This mount holds the right side of a small camera on a quadcopter's front standoff, which is 4.5 mm across its knurl and 22 mm tall between two plates. Put the origin on the standoff's axis at the lower plate, with x rearward and y outward. The camera's side face lies at y = -1, and its M2 side screw is at x = 11.9, z = 11.3, with a few millimetres of adjustment forward.

The camera body is 19 mm wide and high and reaches 4 mm ahead of the screw and 6 mm behind; its lens, 14 mm across and in the middle of the body, reaches 14 mm ahead of the screw. The upper plate is forked, so that the tilted lens can rise into it. It must tilt up to 35° with the screw fully back. A propeller passes at y = 4.6. The mount should hold against 3 N along the standoff, slide by hand and soften crashes. We need 400 a year.

A soft part that grips by its own stretch suits TPU, here 95 Shore A. Our printers take no TPU, so it is injection moulded, with 0.5° of draft and one slide for the screw slot.

The sleeve is a block 9 mm high. Its bore clears the standoff at 4.6 mm, while three flats on a 4.3 mm circle press on the knurl. A 5° lead-in at the bottom helps it on from above. The grip still has to be tested against the 3 N.

A 1.8 mm thick ear rises to 15 mm beside the camera, which leaves 7 mm to slide up before the camera is in. Its slot is 2.2 mm wide with 3.8 mm of travel, and a 0.4 mm recess takes the screw's head.

At 35° the camera's lower front edge swings forward to x = 3.2. The part of the block that wraps the standoff's inner side therefore stops at x = 3.

The model, in FreeCAD:

```python
"""Right cheek. A sleeve that follows the outline of the frame's plates at the nose, and an ear on its inner side for the camera's pivot screw."""

import math
import FreeCAD as App
import Part
from FreeCAD import Vector

DRAFT = 0.5  # degrees, on the TPU pieces
FRONT_POST = (-49.4, 10.5)
REAR_POST = (49.3, 7.5)
M2_SLOT = 2.2
NOSE_HALF, TAIL_HALF = 14.3, 10.9  # at the front and at the rear standoffs
NOSE_X = -56.8
NOSE_SHOULDER_X, NOSE_SHOULDER_R = -51, 11
SLEEVE_BORE = 4.6
GRIP_BORE, GRIP_FLATS = 4.3, 3  # the circle that the flats touch
LEAD_IN, LEAD_ANGLE = 4, 5
CAMERA_W = 19  # micro camera: body 19 x 19, 4 ahead of its M2 pivots and 6 behind; M12 lens 14 across, 14 ahead
CHEEK_L, CHEEK_H, CHEEK_R, CHEEK_EDGE = 14.5, 9, 1.2, 0.6
CHEEK_NOSE_H, CHEEK_NOSE_X, CHEEK_NOSE_R, CHEEK_CROWN_R = 7.5, -3.5, 0.8, 6
JAW_KNEE = (-2.9, -3.6, 6)  # round the inner side of the standoff
JAW_END_X, JAW_END_R = 3, 2.4  # the camera's lower edge passes behind it
EAR_T, EAR_H, EAR_TOP_X, EAR_R, EAR_BLEND = 1.8, 15, 5, 2, 1
PIVOT_X, PIVOT_TRAVEL = 10, 3.8
PIVOT_Z = 11.3  # with the cheeks down and its screws at the rear of the slots, the camera tilts 0 to 35 degrees
PIVOT_HEAD, PIVOT_SINK = 4, 0.4  # recess for the M2 screw's head
SIDE_VIEW = App.Placement(Vector(0, -CHEEK_L, 0), App.Rotation(Vector(1, 0, 0), 90))  # x, y to X, Z
END_VIEW = App.Placement(Vector(0, 0, 0), App.Rotation(Vector(1, 1, 1), 120))  # x, y to Y, Z


def tan(degrees):
    return math.tan(math.radians(degrees))


def directions(points, k):
    """The directions from point k to its neighbours, and half the angle between them."""
    back = (points[k - 1] - points[k]).normalize()
    ahead = (points[(k + 1) % len(points)] - points[k]).normalize()
    return back, ahead, back.getAngle(ahead) / 2


def profile(corners, placement=App.Placement()):
    """A face through corners (x, y, radius), each rounded by its radius."""
    points = [Vector(x, y, 0) for x, y, _ in corners]
    blends = []
    for k, (_, _, radius) in enumerate(corners):
        here = points[k]
        back, ahead, half = directions(points, k)
        run, sag = radius / math.tan(half), radius / math.sin(half) - radius
        blends.append((here + back * run, here + (back + ahead).normalize() * sag, here + ahead * run))
    edges = []
    for before, (start, middle, end) in zip(blends[-1:] + blends, blends):
        if (start - before[2]).Length > 1e-6:
            edges.append(Part.LineSegment(before[2], start).toShape())
        if (end - start).Length > 1e-6:
            edges.append(Part.Arc(start, middle, end).toShape())
    face = Part.Face(Part.Wire(edges))
    face.Placement = placement
    return face


def inset(corners, amount):
    """The corners of a counterclockwise outline, moved inwards by amount."""
    points = [Vector(x, y, 0) for x, y, _ in corners]
    moved = []
    for k, (_, _, radius) in enumerate(corners):
        back, ahead, half = directions(points, k)
        reach = math.copysign(amount / math.sin(half), ahead.cross(back).z)
        point = points[k] + (back + ahead).normalize() * reach
        moved.append((point.x, point.y, radius - amount if radius else 0))
    return moved


def edge_y(x):
    """Half the width of the tapering body at x."""
    return NOSE_HALF + (TAIL_HALF - NOSE_HALF) * (x - FRONT_POST[0]) / (REAR_POST[0] - FRONT_POST[0])


def on_edge(x, radius, rise=0):
    return (x, edge_y(x) + rise, radius)


EAR_FACE = CAMERA_W / 2 - FRONT_POST[1]


def sleeve_bore(height):
    """A bore for a standoff, with its gripping flats and a lead-in below."""
    reach = GRIP_BORE / 2 / math.cos(math.pi / GRIP_FLATS)
    turns = [math.pi + 2 * math.pi * k / GRIP_FLATS for k in range(GRIP_FLATS)]
    points = [Vector(reach * math.cos(turn), reach * math.sin(turn), 0) for turn in turns]
    flats = Part.Face(Part.makePolygon(points + points[:1])).extrude(Vector(0, 0, height))
    bore = Part.makeCylinder(SLEEVE_BORE / 2, height).common(flats)
    lead_in = Part.makeCone(GRIP_BORE / 2 + LEAD_IN * tan(LEAD_ANGLE), GRIP_BORE / 2, LEAD_IN)
    return bore.fuse(lead_in).removeSplitter()


def pivot_slot(width, length):
    """A slot along x, from the floor of the screw head's recess."""
    y, r = EAR_FACE + EAR_T - PIVOT_SINK, width / 2
    left, right = PIVOT_X - PIVOT_TRAVEL / 2, PIVOT_X + PIVOT_TRAVEL / 2
    low, high = PIVOT_Z - r, PIVOT_Z + r
    wire = Part.Wire([
        Part.LineSegment(Vector(left, y, low), Vector(right, y, low)).toShape(),
        Part.Arc(Vector(right, y, low), Vector(right + r, y, PIVOT_Z), Vector(right, y, high)).toShape(),
        Part.LineSegment(Vector(right, y, high), Vector(left, y, high)).toShape(),
        Part.Arc(Vector(left, y, high), Vector(left - r, y, PIVOT_Z), Vector(left, y, low)).toShape(),
    ])
    return Part.Face(wire).extrude(Vector(0, length, 0))


def pivot_way():
    """The slot through the ear for the camera's M2 screw, and the recess for its head."""
    return pivot_slot(M2_SLOT, -EAR_T).fuse(pivot_slot(PIVOT_HEAD, EAR_T))


post_x, post_y = FRONT_POST
tip = NOSE_X - post_x
outside = [(x - post_x, y - post_y, radius) for x, y, radius in (on_edge(post_x + CHEEK_L, CHEEK_R), on_edge(NOSE_SHOULDER_X, NOSE_SHOULDER_R))]
lean, back = EAR_H * tan(DRAFT), EAR_FACE + EAR_T

ear_side = profile([(JAW_END_X, 0, 0), (CHEEK_L, 0, 0), (CHEEK_L - lean, EAR_H, EAR_R), (EAR_TOP_X, EAR_H, EAR_R), (JAW_END_X, CHEEK_H, 0)], SIDE_VIEW)
ear_end = profile([(EAR_FACE, 0, 0), (back + EAR_BLEND, 0, 0), (back + EAR_BLEND, CHEEK_H, 0), (back, CHEEK_H, EAR_BLEND),
                   (back - (EAR_H - CHEEK_H) * tan(DRAFT), EAR_H, 0), (EAR_FACE + lean, EAR_H, 0)], END_VIEW)
ear = ear_side.extrude(Vector(0, 2 * CHEEK_L, 0)).common(ear_end.extrude(Vector(CHEEK_L + 1, 0, 0)))

outline = [(tip, 0, CHEEK_NOSE_R), JAW_KNEE, (JAW_END_X, JAW_KNEE[1], JAW_END_R), (JAW_END_X, EAR_FACE, 0), (CHEEK_L, EAR_FACE, 0), *outside]
draw_in = CHEEK_H * tan(DRAFT)
bottom = profile(outline)
top = profile(inset(outline, draw_in), App.Placement(Vector(0, 0, CHEEK_H), App.Rotation()))
cheek = Part.makeLoft([bottom.OuterWire, top.OuterWire], True, True)
# the draft opens the inner corner between jaw and ear into a slender cone
corner = Part.makeBox(1, 1, CHEEK_H, Vector(JAW_END_X - 1, EAR_FACE, 0))
corner = corner.cut(Part.makeCone(0, draw_in, CHEEK_H, Vector(JAW_END_X, EAR_FACE, 0)))
cheek = cheek.fuse(corner).removeSplitter()

above = profile([(tip, CHEEK_NOSE_H, 0), (CHEEK_NOSE_X, CHEEK_H, CHEEK_CROWN_R), (0, CHEEK_H, 0), (0, EAR_H, 0), (tip, EAR_H, 0)], SIDE_VIEW)
cheek = cheek.cut(above.extrude(Vector(0, 2 * CHEEK_L, 0))).removeSplitter()
crown = [edge for face in cheek.Faces if face.CenterOfMass.z > CHEEK_NOSE_H for edge in face.Edges]
rim = [edge for edge in crown if sum(edge.isSame(other) for other in crown) == 1]
cheek = cheek.makeFillet(CHEEK_EDGE, rim)
cheek = cheek.fuse(ear).removeSplitter()
cheek = cheek.cut(pivot_way()).cut(sleeve_bore(CHEEK_H)).removeSplitter()

result = cheek
Part.show(result)
```
